The lock in a steriliser's lid is driven by a small linear actuator, and this part holds the actuator's rear eye. It is fixed for good to one of the lid's hinge arms, a 10 mm steel plate standing on edge.

The eye's pin is upright, 17 mm out from the arm's outer face. The arm's top edge is flat for 15 mm behind the pin's line and much further in front. The eye must sit 3 mm above that edge, level with the lever at the actuator's other end. The pin has a 6 mm shoulder and an M5 thread, 9.5 mm long, with a nut below that is 8 mm across flats.

The actuator pushes and pulls with up to 100 N, nearly square to the arm, along a line 6 mm above the eye's seat. It is dry and warm under the hood. 300 are needed each year.

The eye's seat lies 3 mm above the arm's top edge, so a flat 3 mm plate laid on that edge puts it at the right height without a bend or a spacer. It is laser-cut from 304, which can be welded to the arm and stays bare.

The plate is 24 mm wide and runs 27 mm from the pin to the arm's inner face. It therefore covers the arm's full 10 mm, and can be welded along both faces. Its width fits on the flat part of the edge, with 3 mm to spare behind. The outer end is rounded at 12 mm about the pin.

The 100 N act 7.5 mm above the plate's middle. Beside the tapped hole, where 19 mm of width remain, that bends it with 100 × 7.5 / (19 × 3² / 6) = 26 MPa.

The pin's hole is cut at 4.2 mm and tapped M5. Cut at the thread's full 5 mm, it would leave nothing to tap. Three millimetres hold fewer than four turns, so the nut below adds the rest.

CAD program (FreeCAD, mm):

```python
"""Actuator lug."""

import FreeCAD as App
import Part
from FreeCAD import Vector

PLATE = 10
ARM_X = 118
LEVER_T = 3
ACTUATOR_AT = (140, 150)
Z = Vector(0, 0, 1)


def bore(shape, d, *places, along=Z, length=30):
    """Cuts holes that are centred on the places."""
    for p in places:
        start = Vector(*p) - along * (length / 2)
        shape = shape.cut(Part.makeCylinder(d / 2, length, start, along))
    return shape


back = -(ACTUATOR_AT[0] - ARM_X + PLATE / 2)
nose = Part.Arc(Vector(0, -12, 0), Vector(12, 0, 0), Vector(0, 12, 0)).toShape()
sides = Part.makePolygon([
    Vector(0, 12, 0),
    Vector(back, 12, 0),
    Vector(back, -12, 0),
    Vector(0, -12, 0),
])
profile = Part.Face(Part.Wire([nose] + sides.Edges))
lug = profile.extrude(Vector(0, 0, LEVER_T))
lug = bore(lug, 4.2, (0, 0, 0))  # tapped M5 for the pin

result = lug
Part.show(result)
```
